- Stands between the gear and the motor of a robot wrist joint, and holds the shaft seal that keeps gear grease off the windings.
- Datum: the motor housing's front face, on the shaft's axis.
- The housing has a recess there, 53 mm across and 1.5 mm deep, above a 50 mm bore.
- The shaft is 25 mm across and turns at up to 5,100 rpm.
- Seal: 25 × 32 × 4 mm, 32.2 mm across when free, lip toward the gear.
- The gear's thin cup, 41.6 mm inside, surrounds the space in front and flexes as it runs. Its brim spreads outward from there, 0.7 mm in front of the datum.
- The windings start 4 mm behind the datum and need at least 2 mm of air to metal.
- No load but the seal's drag; warm grease on one side.
- Two joints per arm: 400 a year.

Seal and rim must share the shaft's axis, so I turn the shield from 6061 and cut the seal's seat and the rim in one chucking.

The disc is 1.5 mm thick and fills the housing's recess. That leaves 2.5 mm of air to the windings. Its rim is 52.95 mm, which gives the adhesive 0.05 mm on the diameter. Screws would need a thicker disc, and there is no pull on it.

The recess is too shallow for a 4 mm seal, so the seat stands forward, inside the gear's cup. It is a collar of 36 mm outside and 32 mm inside, 4.5 mm high, with a light press on the seal. The flexing cup stays 2.8 mm away from it. The cup's brim passes 0.7 mm in front of the disc, so disc and adhesive must not stand proud of the housing.

The disc's opening is 27 mm. It clears the shaft by 1 mm all round and leaves a 2.5 mm ledge that the seal is pressed against.

The part in CadQuery (millimetres):

```python
"""Grease shield 17."""

import cadquery as cq

BOND = 0.05
EDGE = 0.3  # lead-in on turned edges

SHIELD_T, SHIELD_SEAT, INPUT_SEAL_W = 1.5, 1.5, 4

motor_d = 50
cam_seat = 22
input_seal = 32
body_d = cam_seat + 3

rim, seat, way = motor_d / 2 + SHIELD_SEAT - BOND / 2, input_seal / 2, body_d / 2 + 1

disc = (
    cq.Workplane("XY")
    .circle(rim)
    .circle(way)
    .extrude(-SHIELD_T)
    .edges("%CIRCLE")
    .chamfer(EDGE)
)
collar = (
    cq.Workplane("XY")
    .circle(seat + 2)
    .circle(seat)
    .extrude(INPUT_SEAL_W + 0.5)
    .faces(">Z")
    .edges()
    .chamfer(EDGE)
)
shield = disc.union(collar)

result = shield
```
